The rear axle of a robot rocks about a lengthwise pivot, held in a yoke. This part fixes the yoke under the frame and must not let it turn sideways.

From the pivot axis (x 0) and the rear axle's middle (y 0, forward negative):
- yoke: top 40 mm wide, flat from y −76.5 to −34 and chamfered from there to −32.5, 5 mm below the frame's underside, M6 threads at x ±13, y −41.5 and −67.5;
- frame: a cross member with its slot across at y −42.5, and two stringers with slots along x ±80, forward of y −52.5. Slots are 6.2 mm wide, for M5 nuts. The cross member has a 4.1 mm hole for a 4 mm dowel at (30, −42.5);
- the axle beam swings behind y −30; its stops begin at x ±110.

Loads at y 0: 260 N up, and 73 N m of yaw. 300 a year.

Yaw is the hard part, and screws in slots alone would slip, so the plate has shapes that lock. It is milled from 6061, 180 × 60 × 6 mm, which reaches both stringers and stops 2.5 mm short of the beam.

Two tongues on top enter the cross member's slot from x 58 to 84 on each side. Their middles are 142 mm apart, so 73 N m comes to about 510 N on each. The dowel at (30, −42.5) stops the plate from sliding along the slot. Underneath, a channel 40.1 mm wide and 1 mm deep holds the yoke square, and leaves the 5 mm that the yoke's height asks for.

Four M6 screws are countersunk from above, because the plate's top must lie on the frame. Six M5 screws hold it up: two in the cross member and two in each stringer. The upward load, behind the plate, tips the yoke about the end of its flat top at y −34, and pulls on the two front yoke screws with 260 × 34 / 33.5 = 264 N.

The part in build123d (millimetres):

```python
"""Pivot plate. Carries the yoke in a shallow channel; its top is z = 0."""

from build123d import *

WHEELBASE = 615
AXLE_Y = WHEELBASE / 2
SIDES = (1, -1)
CLEARANCE = {2: 2.4, 2.5: 2.9, 3: 3.4, 4: 4.5, 5: 5.5, 6: 6.6}
SINK = 2.24  # ISO 10642 head over thread
CELL = 20
TONGUE_W, TONGUE_H, TONGUE_BEVEL = 6.1, 1.4, 0.3  # fits slot 6 and squares a plate to its profile
DOWEL_D = 4
BEAM_W = 3 * CELL
SWING_GAP = 2.5
FRAME_REAR = AXLE_Y - BEAM_W / 2 - SWING_GAP
STRINGER_X = 80
MOUNT_T, MOUNT_STEP = 6, 1
YOKE_W = 40
FRONT_CHEEK = 44
YOKE_GAP, YOKE_CHANNEL = BEAM_W + 2 * SWING_GAP, YOKE_W + 0.1
YOKE_SCREW_X = 13
PIVOT_PLATE_W, PIVOT_PLATE_L, PIVOT_PLATE_R = 180, 60, 6
PIVOT_STRINGER_SCREWS = [(side * STRINGER_X, FRAME_REAR - back) for side in SIDES for back in (30, 50)]
PIVOT_CROSS_SCREWS = [(side * 45, FRAME_REAR - CELL / 2) for side in SIDES]
PIVOT_TONGUE, PIVOT_DOWEL_X = (58, 84), 30  # from and to, either side of the middle


def tongue(start, end):
    """A rib along x on z = 0 that enters a profile's slot."""
    with BuildPart(mode=Mode.PRIVATE) as rib:
        with Locations((start, 0)):
            Box(end - start, TONGUE_W, TONGUE_H, align=(Align.MIN, Align.CENTER, Align.MIN))
        chamfer(rib.edges().filter_by(Axis.X).group_by(Axis.Z)[-1], TONGUE_BEVEL)
    return rib.part


YOKE_SCREWS = [(x * YOKE_SCREW_X, y * YOKE_SCREW_X - (YOKE_GAP + FRONT_CHEEK) / 2) for x in SIDES for y in SIDES]
PIVOT_PLATE_HOLES = [(x, y - AXLE_Y) for x, y in PIVOT_STRINGER_SCREWS + PIVOT_CROSS_SCREWS]
PIVOT_DOWEL = (PIVOT_DOWEL_X, -YOKE_GAP / 2 - CELL / 2)  # under the rear cross member's slot

with BuildPart() as plate:
    with BuildSketch():
        with Locations((0, -YOKE_GAP / 2 - PIVOT_PLATE_L / 2)):
            RectangleRounded(PIVOT_PLATE_W, PIVOT_PLATE_L, PIVOT_PLATE_R)
    extrude(amount=-MOUNT_T)
    with Locations((0, -YOKE_GAP / 2, -MOUNT_T)):
        Box(YOKE_CHANNEL, PIVOT_PLATE_L, MOUNT_STEP, align=(Align.CENTER, Align.MAX, Align.MIN), mode=Mode.SUBTRACT)
    with Locations(*YOKE_SCREWS):
        CounterSinkHole(CLEARANCE[6] / 2, SINK * 6 / 2, counter_sink_angle=90)
    with Locations(*PIVOT_PLATE_HOLES):
        Hole(CLEARANCE[5] / 2)
    with Locations(PIVOT_DOWEL):
        Hole(DOWEL_D / 2)
    with Locations((0, PIVOT_DOWEL[1])), PolarLocations(0, 2):
        add(tongue(*PIVOT_TONGUE))

result = plate.part
```
